- Front panel, lid and back of a shaker's electrical module, between sides 440 mm apart; 576 mm deep, 73.5 mm high. 400 a year.
- Datum for both faces: mid-width, 33.5 mm above the lower edge; x to the right from the front.
- Front: mains switch, 20 mm, snap-in, at the centre; displays 38 × 17 at (±43, 1); light pipe 3 mm at (0, −22); keys at (±81.5, ±8) and (±105, 0) under a 240 × 62 foil. Circuit board 10 mm behind, fixed at x ±28 and ±100, y ±23.
- Back: snap-in inlet 27.5 × 32 at (175, 0); M12 socket at (−185, 2); 50 mm fan at (−120, 0), holes ±20; M4 earth at (120, 0).
- Lid: rests on M4 pillars at x ±134, 85 mm behind the front and 104 mm ahead of the back.
- Room air must sweep the electronics; drips from above must stay out.

Front, lid and back are one strip of 1.5 mm steel DC01 with two bends, so no seam crosses the top to let drips in. It is 439 mm wide, to drop between the sides.

The air inlets decide the process. Six louvres, 38 mm long and 4 mm high, open downwards so that drips run past them. A turret punch forms them in the same set-up as the holes; a laser would need a second operation. The back has 16 slots only 4 mm wide, five of them behind the fan.

Each pair of keys gets one slot, 42 × 20 mm, and each single key an 18 mm hole, so that the foil can bend over the switches. Eight pressed standoffs carry the board without screw heads under the foil.

The outline, vents and louvre lips are brushed to a 0.3 mm edge break, since hands meet them. Powder coating finishes the cover. The standoffs and the M4 earth stud are pressed in before it and their threads masked, as is a 12 mm circle of steel round the earth stud on the inside: paint there could cut the cover off from its protective earth.

The model, in CadQuery:

```python
"""Module cover.

The origin is at mid-width and mid-depth on the lower edge, 33.5 below the brief's datum; the front faces -Y.
HEIGHT, CEILING_Z, PANEL_Z, GLAND_Z, BAY_FAN_AT and LOUVRES give heights over the bench.
"""

import cadquery as cq

DEPTH = 576
HEIGHT = 630
HALF = 220  # half the distance between the sides
FRONT, BACK = -DEPTH / 2, DEPTH / 2
CEILING_Z = 556.5
THIN = 1.5
EDGE_BREAK = 0.3  # on cut edges that a hand meets
MODULE_H = HEIGHT - CEILING_Z
PILLARS = [(x, y) for x in (-134, 134) for y in (-203, 184)]
BOND_X, INLET_X, INLET_HOLE, GLAND_X, GLAND_Z, GLAND_HOLE = 120, 175, (27.5, 32), -185, (70, 592), 12.4
BAY_FAN_AT = (-120, 590)
BAY_FAN_BOLTS = [(x, z) for x in (-20, 20) for z in (-20, 20)]
VENTS_X, VENT = [*range(-60, 61, 12), *range(BAY_FAN_AT[0] - 16, BAY_FAN_AT[0] + 17, 8)], (30, 4)
PANEL_Z = 590
LOUVRES, LOUVRE = [(x, z) for x in (-160, 160) for z in (583, 598, 613)], (38, 8, 4)
KEY_PAIRS = [(-81.5, 0), (81.5, 0)]
ROUND_KEYS = [(-105, 0), (105, 0)]
KEY_HOLE, KEY_SLOT = 18, (42, 20)  # in the steel behind the foil
DISPLAYS, DISPLAY = [(-43, 1), (43, 1)], (38, 17)
SWITCH_HOLE = 20.2
LED_AT = (0, -22)
LED_HOLE = 3.1
STANDOFF_D = 4.2
BOARD_BOLTS = [(x, z) for x in (-100, -28, 28, 100) for z in (-23, 23)]


def bay_fan_screws():
    return [(BAY_FAN_AT[0] + x, BAY_FAN_AT[1] + z - PANEL_Z) for x, z in BAY_FAN_BOLTS]


def louvre_hood():
    length, wide, high = LOUVRE
    ends = (
        cq.Workplane("XZ")
        .polyline([(-length / 2, 0), (length / 2, 0), (length / 2 - high, high), (high - length / 2, high)])
        .close()
        .extrude(wide, both=True)
    )
    return (
        cq.Workplane("YZ")
        .polyline([(-wide / 2, 0), (wide / 2, 0), (-wide / 2, high)])
        .close()
        .extrude(length / 2, both=True)
        .intersect(ends)
    )


def folded_sheet():
    """Sheet bent at an inside radius of its thickness, its outline broken on both faces."""
    inside = (
        cq.Workplane("XY")
        .box(2 * HALF, DEPTH - 2 * THIN, MODULE_H - THIN, centered=(True, True, False))
        .edges("|X and >Z")
        .fillet(THIN)
    )
    return (
        cq.Workplane("XY")
        .box(2 * HALF - 1, DEPTH, MODULE_H, centered=(True, True, False))
        .edges("|X and >Z")
        .fillet(2 * THIN)
        .cut(inside)
        .edges("(<X or >X or <Z) exc (<Z and |Y)")
        .chamfer(EDGE_BREAK)
    )


z = PANEL_Z - CEILING_Z
front = cq.Workplane("XZ", origin=(0, FRONT, z))
rear = cq.Workplane("XZ", origin=(0, BACK, z))

# louvres
hood = louvre_hood().val()
hoods = front.pushPoints([(x, h - PANEL_Z) for x, h in LOUVRES]).eachpoint(lambda loc: hood.moved(loc), True)
cover = folded_sheet().union(hoods).cut(hoods.translate((0, THIN, 0)))
cover = cover.edges("<Y").chamfer(EDGE_BREAK)

# vents
vents = rear.pushPoints([(x, 0) for x in VENTS_X]).slot2D(*VENT, 90).extrude(THIN)
vent_area = cq.selectors.BoxSelector(
    (min(VENTS_X) - VENT[1], BACK - 0.1, z - VENT[0] / 2 - 1),
    (max(VENTS_X) + VENT[1], BACK + 0.1, z + VENT[0] / 2 + 1),
)
cover = cover.cut(vents).faces(">Y").edges(vent_area).chamfer(EDGE_BREAK)

# panel openings
displays = front.pushPoints(DISPLAYS).rect(*DISPLAY).extrude(-THIN).edges("|Y").fillet(1)
openings = (
    front.pushPoints([LED_AT])
    .circle(LED_HOLE / 2)
    .pushPoints([(0, 0)])
    .circle(SWITCH_HOLE / 2)
    .pushPoints(ROUND_KEYS)
    .circle(KEY_HOLE / 2)
    .pushPoints(KEY_PAIRS)
    .slot2D(*KEY_SLOT, 90)
    .pushPoints(BOARD_BOLTS)
    .circle(STANDOFF_D / 2)
    .extrude(-THIN)
)
cover = cover.cut(displays).cut(openings)

# mains inlet, M12 socket, earth stud and fan screws
rear_holes = (
    rear.pushPoints([(INLET_X, 0)])
    .rect(*INLET_HOLE)
    .pushPoints([(GLAND_X, GLAND_Z[1] - PANEL_Z)])
    .circle(GLAND_HOLE / 2)
    .pushPoints([(BOND_X, 0)])
    .circle(4 / 2)
    .pushPoints(bay_fan_screws())
    .circle(4.5 / 2)
    .extrude(THIN)
)
pillar_holes = cq.Workplane("XY", origin=(0, 0, MODULE_H)).pushPoints(PILLARS).circle(4.5 / 2).extrude(-THIN)
cover = cover.cut(rear_holes).cut(pillar_holes)

result = cover
```
